- Fills the space between a drone's curved belly and the flat spring bow of its landing gear.
- Datum: centre of the bow's top face; x across, y aft, z up.
- The bow is 52 mm wide in y, 6 thick, and flat out to x ±51.
- Four M5 screws pass up through bow and saddle into the fuselage, at x ±42, y ±17.
- The belly is about 3 mm above the bow on the centre line and about 6 mm at the screws; its exact curve comes from the hull's lines.
- Each foot stands at x ±228, y −64, and takes up to 450 N, sometimes one foot first.
- In a landing the bow bends and tilts by up to 0.05 rad at the screws. It must be free to do so.
- Outdoors: wet grass, grit, sun.
- 100 a year.

The top has to match a doubly curved belly and the bottom a flat spring. Sintered PA12 takes the hull's shape directly, with 0.1 mm for glue, and it is painted because it lies outside.

The bow must not be clamped over a wide face, or it could not bend there. It therefore touches only two lands, each 12 × 52 mm, round the screws. They stand 1 mm proud of the body. The body reaches 4 mm beyond each land, where a tilt of 0.05 rad lifts the bow by only 0.2 mm, so it stays clear.

If one foot lands first, its land takes 450 × (186 + 84) / 84 = 1,450 N. Spread over about 560 mm² that would be 2.6 MPa, but the tilted bow presses on the land's outer edge. With nylon about 6 mm high and a modulus of 1,700 MPa, it touches a strip √(2 × 1,450 × 6 / (1,700 × 0.05 × 52)) = 2 mm wide, and the edge sees 1,700 × 0.05 × 2 / 6 = 28 MPa. Nylon yields at about 45 MPa, so it stands that. The foot is 64 mm ahead, though, and moves the load forward. At worst, with no help from the rear screws, the load lies 450 × 64 / 1,450 = 20 mm ahead of the land's middle, bears on only 3 × (26 − 20) = 18 mm of its length and reaches some 65 MPa. That is more than nylon stands, so as drawn the outer front corner can dent in a hard landing. The outer half of each land must slope away from the bow by 0.05 rad, which is 0.3 mm at its outer edge. The tilted bow then lies on 6 mm of the land's width, and the corner sees 2 × 1,450 / (18 × 6) = 27 MPa, or just over 30 MPa with the screw hole taken off. The bow then rocks about the line of the screws and rises 10 × 0.05 = 0.5 mm at the body's edge, which still clears it. Look at the corner, and at the screws' tightness, after a hard landing. The screw holes are 6.5 mm. On the centre line the body is less than 2 mm thick, but it only bridges the lands there.

The part in FreeCAD (millimetres):

```python
"""Leg saddle. The origin is at the aircraft's nose, on the ground; the centre of the bow's top face lies at (0, 461, 116)."""

import math
import FreeCAD as App
import Part
from FreeCAD import Vector

LEFT = 1
RIGHT = -1
HULL = [(0, 0, 236, 236, 236, 0), (40, 53, 191, 236, 280, 0), (140, 90, 148, 224, 328, 0), (290, 112, 126, 198, 358, 5),
        (450, 123, 119, 172, 368, 21), (620, 127, 119, 161, 368, 31), (780, 120, 129, 163, 357, 44), (900, 79, 144, 180, 346, 20),
        (1050, 53, 166, 214, 333, 5), (1250, 42, 196, 252, 319, 0), (1430, 39, 214, 268, 312, 0), (1600, 34, 226, 274, 308, 0)]
HULL_FULLNESS, CHINE_HEIGHT = 2.5, 40
HULL_DRAFT = 1.5  # from the seam along back and belly
PLY = 4
FLOOR_Z = 144
FLOOR_UNDER = FLOOR_Z - PLY / 2
LEG_AT = (62, 464, 113)
LEG_T = 6
BOW_Y = 461
BOW_W = 52
BOW_SCREW_X = 42
BOW_SCREW_PITCH = 34
BOW_LAND = 12
BOW_SCREWS = [(BOW_SCREW_X, BOW_Y + side * BOW_SCREW_PITCH / 2) for side in (-1, 1)]


def stretch(knots, s):
    """The index of the stretch between two knots that holds s."""
    return min(max(sum(knot <= s for knot in knots) - 1, 0), len(knots) - 2)


def fair(knots, values):
    """The fair curve (a natural spline) through values at knots, as a function."""
    h = [b - a for a, b in zip(knots, knots[1:])]
    rate = [(b - a) / step for a, b, step in zip(values, values[1:], h)]
    upper, rest = [0.0], [0.0]
    for k in range(1, len(h)):
        pivot = 2 * (h[k - 1] + h[k]) - h[k - 1] * upper[-1]
        rest.append((6 * (rate[k] - rate[k - 1]) - h[k - 1] * rest[-1]) / pivot)
        upper.append(h[k] / pivot)
    bend = [0.0]
    for u, r in zip(upper[::-1], rest[::-1]):
        bend.append(r - u * bend[-1])
    bend = bend[::-1]

    def at(s):
        k = stretch(knots, s)
        t = (s - knots[k]) / h[k]
        return (1 - t) * values[k] + t * values[k + 1] - h[k] ** 2 / 6 * t * (1 - t) * ((2 - t) * bend[k] + (1 + t) * bend[k + 1])
    return at


def ring(points):
    curve = Part.BSplineCurve()
    curve.interpolate(Points=[Vector(*p) for p in points], PeriodicFlag=True,
                      Parameters=[float(k) for k in range(len(points) + 1)])
    return Part.Wire([curve.toShape()])


def rod(d, start, end):
    way = Vector(*end) - Vector(*start)
    return Part.makeCylinder(d / 2, way.Length, Vector(*start), way)


def rounded_block(x, y, z, length, width, height, radius):
    """A block with rounded upright edges; x, y, z is the middle of its underside."""
    block = Part.makeBox(length, width, height, Vector(x - length / 2, y - width / 2, z))
    upright = [e for e in block.Edges if e.BoundBox.ZLength > height / 2]
    return block.makeFillet(radius, upright)


def about(middle, size):
    return middle - size / 2, middle + size / 2


HULL_LINES = [fair([math.sqrt(row[0]) for row in HULL], column) for column in list(zip(*HULL))[1:]]


def hull_spot(y, angle):
    """x and z of the outer skin at y; the angle runs from 0 on the back to pi under the belly."""
    width, belly, widest, back, chine = (line(math.sqrt(y)) for line in HULL_LINES)
    sin, cos = math.sin(angle), math.cos(angle)
    full = (abs(sin) ** HULL_FULLNESS + abs(cos) ** HULL_FULLNESS) ** (-1 / HULL_FULLNESS)
    rise = cos * full * (back - widest if cos > 0 else widest - belly)
    x = sin * full * (width - chine + chine * (1 + (rise / CHINE_HEIGHT) ** 2) ** -1.5)
    return x, widest + rise - x * cos * full * math.tan(math.radians(HULL_DRAFT))


def hull_outline(y, inset=0.0, steps=32):
    """Evenly spaced (x, z) from the back to the belly on the left side, lying inset under the outer skin."""
    fine = [hull_spot(y, math.pi * k / 240) for k in range(241)]
    run = [0.0]
    for a, b in zip(fine, fine[1:]):
        run.append(run[-1] + math.dist(a, b))
    points = []
    for i in range(steps + 1):
        s = run[-1] * i / steps
        k = stretch(run, s)
        angle = math.pi / 240 * (k + (s - run[k]) / (run[k + 1] - run[k]))
        (x, z), (x0, z0), (x1, z1), (x2, z2) = (hull_spot(y + dy, angle + da) for dy, da in ((0, 0), (0, -0.01), (0, 0.01), (0.01, 0)))
        side = math.hypot(x1 - x0, z1 - z0)
        nx, nz = (z0 - z1) / side, (x1 - x0) / side
        depth = inset * math.hypot(1, ((x2 - x) * nx + (z2 - z) * nz) / 0.01)
        points.append((x - nx * depth, z - nz * depth))
    return points


def all_round(points):
    """Both sides of a half outline, starting low on the right."""
    whole = [(0, points[0][1]), *points[1:-1], (0, points[-1][1]), *((-x, z) for x, z in points[-2:0:-1])]
    start = len(whole) * 5 // 8
    return whole[start:] + whole[:start]


def hull(y0, y1, inset=0.0):
    """The fuselage as a solid, from a little before y0 to a little behind y1."""
    count = max(11, round((y1 - y0) / 28))
    stations = [y0 - 8 + (y1 - y0 + 16) * k / count for k in range(count + 1)]
    rings = [ring([(x, y, z) for x, z in all_round(hull_outline(y, inset))]) for y in stations]
    return Part.makeLoft(rings, True, False, False, 8)


LEG_SPAN = about(BOW_Y, BOW_W + 8)
LEG_SPOTS = [(side * x, y) for side in (LEFT, RIGHT) for x, y in BOW_SCREWS]

seat = LEG_AT[2] + LEG_T / 2
saddle = rounded_block(0, BOW_Y, seat + 1, 2 * BOW_SCREW_X + BOW_LAND + 8, BOW_W + 4, 15, 6)
lands = [rounded_block(x, BOW_Y, seat, BOW_LAND, BOW_W, 1, 2) for x in (-BOW_SCREW_X, BOW_SCREW_X)]
saddle = saddle.multiFuse(lands).removeSplitter()
saddle = saddle.cut(hull(*LEG_SPAN, -0.1))
saddle = saddle.cut([rod(6.5, (x, y, seat), (x, y, FLOOR_UNDER)) for x, y in LEG_SPOTS])

result = saddle
Part.show(result)
```
